Each main valve of a vacuum ejector is a cartridge. This part is the guide and seat for its sliding poppet. Heights count up from its lower end.

- Body: 8 mm bore up to 2.2 mm, with a ledge round a 6.8 mm outlet well at 0
- From 2.8 to 6 mm: supply air all round, 0.7 MPa, proof 1.05 MPa
- Plastic block above 6 mm: bore 10 mm, narrowing to 9.8 mm at 17.5 mm, where a rib holds the part down; vent hole at 10.4 mm; pilot air may enter from the side at 14.3 mm and must reach the top
- Poppet, fitted from above: 4.1 mm head, 2.2 mm waist, 6 mm stem, 8 mm piston. A 5.4 mm rubber seat ring is then stretched over the head from below; with it the poppet closes upward on the lower end and opens 1.2 mm downward; shut, its piston's underside is at 14.5 mm
- Stem ring: 6.25 mm across unsqueezed, centred at 8.8 mm when shut
- Dry, unoiled air, 5 to 50 °C
- 60,000 a year, two per product

The part keeps outlet, supply, vent and pilot air apart, so it has three outer O-ring grooves between those four levels. It is turned from brass bar: the sliding rings need smooth, parallel bores, and a moulded sleeve would need draft in them.

The 4.2 mm throat just passes the poppet's head. Two 3 mm cross holes feed it with 14 mm², more than the 10 mm² left round the 2.2 mm waist, so the holes do not throttle the valve.

The stem runs in a 6 mm bore. Above it the bore opens to 6.5 mm, so the 6.25 mm stem ring passes the drilled vent holes without touching their edges, and a cone then leads it in. The piston lands on a step at 13.3 mm, which sets the 1.2 mm stroke.

Above the top groove the outside drops to 9.5 mm. That leaves at least 0.15 mm a side in the narrowing block bore, through which side-fed pilot air rises to the piston.

The model, in FreeCAD:

```python
"""Sleeve. Valve cartridge, seat downward: throat, stem bore, vented room and piston bore"""

import FreeCAD as App
import Part
from FreeCAD import Vector

THICK = 16
GASKET_SEAT = 0.75
RING_GROOVE = 1.3
SLEEVE_D = 8
COLLAR_D = 10
SLEEVE_H = 17.5
PISTON_D = 8
STEM_D = 6
THROAT_D = 4.2
STEM_H = 6.4
SHOULDER_Z = 6.8
STEP_H = 13.3
FOOT_RING_Z = 1.4
COLLAR_RINGS = (8.3, 12.15)
SLEEVE_HOLE_D, SLEEVE_HOLE_Z, BREATHER_D, BREATHER_Z = 3, 4.3, 1, 10.4


def span(size, middle=0):
    return middle - size / 2, middle + size / 2


def turn(corners):
    """Revolves (diameter, height) corners about z."""
    points = [Vector(d / 2, 0, z) for d, z in corners]
    section = Part.Face(Part.makePolygon(points + points[:1]))
    return Part.makeSolid(section.revolve(Vector(0, 0, 0), Vector(0, 0, 1), 360))


def groove(at, root, width=RING_GROOVE):
    low, high = span(width, at)
    return turn([(root, low), (THICK, low), (THICK, high), (root, high)])


foot, collar, relief = SLEEVE_D - 0.05, COLLAR_D - 0.2, BREATHER_Z - BREATHER_D / 2
sleeve = turn([(THROAT_D + 0.3, 0), (foot - 0.4, 0), (foot, 0.2), (foot, SHOULDER_Z), (collar, SHOULDER_Z), (collar, STEP_H), (collar - 0.3, STEP_H + 0.4),
               (collar - 0.3, SLEEVE_H - 0.15), (collar - 0.6, SLEEVE_H), (PISTON_D + 0.4, SLEEVE_H), (PISTON_D, SLEEVE_H - 0.5), (PISTON_D, STEP_H),
               (STEM_D + 0.5, STEP_H), (STEM_D + 0.5, relief), (STEM_D, relief - 0.5), (STEM_D, STEM_H), (THROAT_D, STEM_H), (THROAT_D, 0.15)])
sleeve = sleeve.cut(groove(FOOT_RING_Z, SLEEVE_D - 2 * GASKET_SEAT))
for z in COLLAR_RINGS:
    sleeve = sleeve.cut(groove(z, COLLAR_D - 1.6))
sleeve = sleeve.cut(groove(BREATHER_Z, COLLAR_D - 0.8))
for z, d in ((SLEEVE_HOLE_Z, SLEEVE_HOLE_D), (BREATHER_Z, BREATHER_D)):
    sleeve = sleeve.cut(Part.makeCylinder(d / 2, 2 * collar, Vector(0, -collar, z), Vector(0, 1, 0)))

result = sleeve
Part.show(result)
```
